This cap closes the rod end of a 20 mm bore air cylinder, guides the rod and cushions the piston's last 15 mm. Zero is the barrel's end face, plus toward the rod tip.

- Barrel: 20 mm bore, 0.65 mm wall, rolled into the cap at -2.6; 18 x 1 O-ring.
- Piston: stops at -7, when its 9 mm boss reaches +12. Cushion seal 9 x 12 x 2.8.
- Rod: 8 mm, in an 8 x 10 x 12 bush, behind a snap-in seal 12.5 across, 5.2 long, with a 13.4 mm bead.
- Customer's bracket: M22 x 1.5, from a shoulder at +16 to +36.
- Port: G1/8, studs 5.5 long.
- Throttle: M3 x 0.35 needle, 9.1 long, head 3.45 with a 2.2 x 0.8 O-ring, two turns, captive, set from the port's side. 2.5 mm balls can shut drillings.

It sees 15 bar, 1500 N end blows and damp air. Keep within 30 mm diameter. Yearly need: 20,000.

Nearly every face here seals, guides or locates, so the cap is turned from 6061-T6 bar in two chuckings, then drilled, milled and anodised. The body is 27 mm across.

The cushion recess is 9.6 mm wide and ends at +13.5, 1.5 mm beyond the boss. Bush and rod seal both enter from the nose. The bush stops on a shoulder at +18.5, and the seal's bead snaps into an open housing, so the seal can go in last.

Trapped air takes a 1.4 mm drilling to the needle and a radial 1.5 mm one back to the recess, with a ball in its outer end. The first lies between the cushion-seal and O-ring grooves, with 0.8 mm of wall to each.

The needle stands beside the port, parallel to it. A 0.9 mm lip staked over its head keeps it in.

The port is 6 mm deep with a relief under the thread, so a 5.5 mm stud seats. A 5 mm hole leads on to the recess.

The model, in CadQuery:

```python
"""Front cap.

z = 0 is the barrel's end face. The nose points to -Z, so what the brief places at +16 is built at z = -16.
+Y is the port's side and +X the needle's.
"""

from math import cos, radians, sin, sqrt, tan
import cadquery as cq

BORE = 20
BARREL_D = 21.3  # precision-drawn cylinder tube, bought with its bore finished: 20 H9, Ra 0.4
ROLL_AT = 2.6  # middle of the rolled groove, from the barrel's end
ROLL_R = 2  # radius of its bead
ROLL_DEPTH = 0.7
EDGE = 0.3
OVERLAP = 1  # a step in a turned outline lies this far inside the groove that removes it
FIT = 0.03  # comes off a shaft that is pushed into its seat
CAP_D = 27
CAP_L = 16
CAP_EDGE = 0.4
MOUNT_D = 22
MOUNT_L = 20
MOUNT_CHAMFER = 1.1
COLLAR_L = 2  # ISO 6432 centring collar, 22 h9
RELIEF_D, RELIEF_L = 19.8, 3
SPIGOT_L = 7
SPIGOT_LEAD = (0.2, 0.55)
RING_GAP = 0.8
RING_GROOVE_W = 1.3
BARREL_RING_AT = 5.4
PORT_D = 9.728
PORT_FROM_SHOULDER = 8.2
PORT_SEAT = 11.5
SEAT_W, LEDGE_DEPTH = 14, 0.7  # the seat stands between two narrow ledges
PORT_DEPTH = 6  # ISO 16030 port, for studs up to 5.5 long; its floor keeps any longer stud off boss and rod
PORT_RELIEF_D, PORT_RELIEF_L = 10, 1.5  # the thread runs out here, so a stud is free down to the floor
PORT_WAY_D = 5  # through the floor
PORT_CSK = 10.2
RECESS_D, RECESS_L = 9.6, 20.5
MOUTH_D, MOUTH_L = 10.4, 1
CUSHION_GROOVE_D, CUSHION_GROOVE_W = 12.4, 3.15
BYPASS_D, BYPASS_R, BYPASS_ANGLE = 1.4, 7.7, 19  # from the cap's face to the needle's chamber, with 0.8 of wall to each groove
RETURN_D, RETURN_ANGLE = 1.5, 37  # radial, from the outside past the needle's seat hole to the recess
BALL_D, BALL_PRESS, BALL_UNDER = 2.5, 0.03, 0.2  # a pressed ball shuts its outer end, this far under the surface
SPOT = 0.2  # the chamfer that spotting leaves on these holes
DRILL_POINT = 140
NEEDLE_SIDE = 8.5
NEEDLE_AT = 3.5  # from the barrel's end
WELL_D = 4.5
LIP_D, LIP_TOP, WELL_FLOOR = 2.7, 6.3, 6.4
LIP_UNDER = 5.4
GLAND_D, GLAND_FLOOR = 3.5, 1.6  # the bore that the needle's O-ring runs in
GLAND_MOUTH_D, GLAND_LEAD = 3.9, 30  # its lead-in before staking
NEEDLE_D, NEEDLE_PITCH = 3, 0.35  # M3 x 0.35
NEEDLE_TAP_END, CHAMBER_FLOOR = -2.6, -3.4  # the tap's lead lies beyond the thread of the shut needle
SEAT_D, SEAT_HOLE_END = 1.6, -6.3
BUSH_D = 10
BUSH_L = 12
ROD_PASS_D = 8.5
HOUSING_D = 12.5  # open housing of the rod seal
HOUSING_L, HOUSING_LEAD = 5.5, (0.35, 0.6)  # with a 30 degree lead-in
BEAD_D, BEAD_AT, BEAD_W, BEAD_RAMP = 13.5, 1.3, 0.9, 0.9  # the groove that the seal's bead snaps into; the lip leaves it up a ramp
PORT_AT = CAP_L - PORT_FROM_SHOULDER
CAP_END = CAP_L + MOUNT_L
PORT_FLOOR = PORT_SEAT - PORT_DEPTH
HOUSING_FLOOR = CAP_END - HOUSING_L
BUSH_SHOULDER = HOUSING_FLOOR - BUSH_L
POINT_SLOPE = tan(radians(90 - DRILL_POINT / 2))
CHAMBER_D = NEEDLE_D - NEEDLE_PITCH
SEAT_AT = CHAMBER_FLOOR - (CHAMBER_D - SEAT_D) / 2 * POINT_SLOPE
BYPASS_L = SPIGOT_L + NEEDLE_AT
RETURN_L = (CAP_D - RECESS_D) / 2
BALL_SEAT_D = BALL_D - BALL_PRESS
BALL_AT = BALL_UNDER + BALL_D / 2
BALL_STOP = BALL_AT + sqrt(BALL_D**2 - RETURN_D**2) / 2  # the ball comes to rest on the return's edge
BALL_SEAT_L = BALL_STOP - (BALL_SEAT_D - RETURN_D) / 2 * POINT_SLOPE
FRONT = -1


def turned(points, way=1):
    """A solid turned about the Z axis, from (radius, z) corners."""
    return cq.Workplane("XZ").polyline([(r, way * z) for r, z in points]).close().revolve(360, (0, 0), (0, 1))


def ring_section(d1, d2, z1, z2):
    """The section of a groove or a bore."""
    return [(d1 / 2, z1), (d2 / 2, z1), (d2 / 2, z2), (d1 / 2, z2)]


def drilled(d, depth, spot=0):
    """The section of a drilled hole that goes down from z = 0 and ends in the drill's point."""
    mouth = [(d / 2 + spot, 0), (d / 2, -spot)] if spot else [(d / 2, 0)]
    return [(0, 0), *mouth, (d / 2, -depth), (0, -depth - d / 2 * POINT_SLOPE)]


def port_plane(side=0, at=PORT_AT):
    """Through the cylinder's axis, facing the way of the port."""
    return cq.Plane(origin=(side, 0, FRONT * at), xDir=(1, 0, 0), normal=(0, 1, 0))


def bypass_plane():
    """At the mouth of the bypass, facing out of it."""
    a = radians(BYPASS_ANGLE)
    return cq.Plane(origin=(BYPASS_R * cos(a), -BYPASS_R * sin(a), -FRONT * SPIGOT_L), xDir=(1, 0, 0), normal=(0, 0, -FRONT))


def return_plane():
    """At the outer mouth of the return drilling, facing out of it."""
    a, r = radians(RETURN_ANGLE), CAP_D / 2
    return cq.Plane(origin=(r * cos(a), -r * sin(a), FRONT * NEEDLE_AT), xDir=(0, 0, 1), normal=(cos(a), -sin(a), 0))


def drill(plane, points):
    """The tool for a hole of that section, along the plane's normal."""
    return turned(points).val().moved(cq.Location(plane))


def spigot_outline():
    """From the cap's inner face to the start of its shoulder."""
    r, (across, along) = (BORE - FIT) / 2, SPIGOT_LEAD
    return [(r - across, -SPIGOT_L), (r, -SPIGOT_L + along), (r, 0), (CAP_D / 2 - CAP_EDGE, 0), (CAP_D / 2, CAP_EDGE), (CAP_D / 2, CAP_L - CAP_EDGE)]


def mount_outline():
    """From the shoulder's edge over collar, relief and thread to the end face."""
    r, step, relief = MOUNT_D / 2, (MOUNT_D - RELIEF_D) / 2, CAP_L + COLLAR_L
    return [(CAP_D / 2 - CAP_EDGE, CAP_L), (r, CAP_L), (r, relief), (r - step, relief), (r - step, relief + RELIEF_L - step),
            (r, relief + RELIEF_L), (r, CAP_END - MOUNT_CHAMFER), (r - MOUNT_CHAMFER, CAP_END)]


def recess_outline():
    """From the cap's inner face down the cushion recess."""
    face = -SPIGOT_L
    return [(MOUTH_D / 2 + EDGE, face), (MOUTH_D / 2, face + EDGE), (MOUTH_D / 2, face + MOUTH_L + OVERLAP), (RECESS_D / 2, face + MOUTH_L + OVERLAP), (RECESS_D / 2, face + RECESS_L)]


def housing_outline():
    """From the nose's face down the rod seal's housing to the lead-in of the bush's seat."""
    r, (across, along) = HOUSING_D / 2, HOUSING_LEAD
    return [(r + across, CAP_END), (r, CAP_END - along), (r, HOUSING_FLOOR), (BUSH_D / 2 + EDGE, HOUSING_FLOOR), (BUSH_D / 2, HOUSING_FLOOR - EDGE)]


def needle_hole(staked):
    """The needle's well, gland, thread, chamber and seat; the blank has a ledge and a lead-in where the lip will be."""
    if staked:
        mouth = [(WELL_D / 2, WELL_FLOOR), (LIP_D / 2, LIP_TOP), (LIP_D / 2, LIP_UNDER), (GLAND_D / 2, LIP_UNDER)]
    else:
        ledge = staking_ledge()
        mouth = [(WELL_D / 2, ledge), (GLAND_MOUTH_D / 2, ledge), (GLAND_D / 2, ledge - (GLAND_MOUTH_D - GLAND_D) / 2 / tan(radians(GLAND_LEAD)))]
    return [(0, CAP_D / 2), (WELL_D / 2, CAP_D / 2), *mouth, (GLAND_D / 2, GLAND_FLOOR),
            (NEEDLE_D / 2, GLAND_FLOOR), (NEEDLE_D / 2, NEEDLE_TAP_END), (CHAMBER_D / 2, NEEDLE_TAP_END), (CHAMBER_D / 2, CHAMBER_FLOOR),
            (SEAT_D / 2, SEAT_AT), (SEAT_D / 2, SEAT_HOLE_END), (0, SEAT_HOLE_END - SEAT_D / 2 * POINT_SLOPE)]


def staking_ledge():
    """The well's floor before staking, high enough to hold the metal of the lip."""
    return round(LIP_UNDER + ((WELL_FLOOR + LIP_TOP) / 2 - LIP_UNDER) * (WELL_D**2 - LIP_D**2) / (WELL_D**2 - GLAND_D**2), 1)


staked = True  # the lip as it stands over the needle; False gives the cap as machined, open for the needle

cap = turned([*reversed(recess_outline()), *spigot_outline(), *mount_outline(), (0, CAP_END), (0, RECESS_L - SPIGOT_L)], FRONT)

# groove that the barrel is rolled into
cap = cap.cut(
    cq.Workplane("XZ")
    .moveTo(BORE / 2 - ROLL_DEPTH + ROLL_R, -FRONT * ROLL_AT)
    .circle(ROLL_R)
    .revolve(360, (0, 0), (0, 1))
)

# grooves for the barrel's O-ring and the cushion seal
ring = -BARREL_RING_AT - RING_GROOVE_W / 2
cap = cap.cut(turned(ring_section(BORE - 2 * RING_GAP, BARREL_D, ring, ring + RING_GROOVE_W), FRONT))
seal = MOUTH_L - SPIGOT_L
cap = cap.cut(turned(ring_section(0, CUSHION_GROOVE_D, seal, seal + CUSHION_GROOVE_W), FRONT))

# flat seat of the port, and a ledge along each side
seat = cq.Workplane(port_plane(at=CAP_L / 2)).workplane(offset=PORT_SEAT)
cap = cap.cut(seat.rect(CAP_D, CAP_L).extrude(CAP_D / 2 - PORT_SEAT))
ledge_x = (CAP_D + SEAT_W) / 4
cap = cap.cut(
    seat.pushPoints([(-ledge_x, 0), (ledge_x, 0)])
    .rect((CAP_D - SEAT_W) / 2, CAP_L)
    .extrude(-LEDGE_DEPTH)
)

# port: thread, relief, floor and the way through it
cap = (
    cap.copyWorkplane(cq.Workplane(port_plane()).workplane(offset=PORT_SEAT))
    .pushPoints([(0, 0)])
    .cskHole(PORT_D, PORT_CSK, 90, PORT_DEPTH)
)
cap = cap.cut(drill(port_plane(), ring_section(0, PORT_RELIEF_D, PORT_FLOOR, PORT_FLOOR + PORT_RELIEF_L)))
cap = cap.cut(drill(port_plane(), ring_section(0, PORT_WAY_D, 0, PORT_FLOOR)))

# the cushion's way: bypass, needle, return and the seat of its ball
cap = cap.cut(drill(bypass_plane(), drilled(BYPASS_D, BYPASS_L, SPOT)))
cap = cap.cut(drill(port_plane(NEEDLE_SIDE, NEEDLE_AT), needle_hole(staked)))
cap = cap.cut(drill(return_plane(), drilled(RETURN_D, RETURN_L + RETURN_D)))
cap = cap.cut(drill(return_plane(), drilled(BALL_SEAT_D, BALL_SEAT_L, SPOT)))

# housing of the rod seal, seat of the bush, way for the rod
cap = cap.cut(turned([(0, CAP_END), *housing_outline(), (BUSH_D / 2, BUSH_SHOULDER), (ROD_PASS_D / 2, BUSH_SHOULDER), (ROD_PASS_D / 2, 0), (0, 0)], FRONT))

# groove for the seal's bead
bead = CAP_END - BEAD_AT
cap = cap.cut(turned([(HOUSING_D / 2, bead), (BEAD_D / 2, bead), (BEAD_D / 2, bead - BEAD_W), (HOUSING_D / 2, bead - BEAD_W - BEAD_RAMP)], FRONT))

result = cap
```
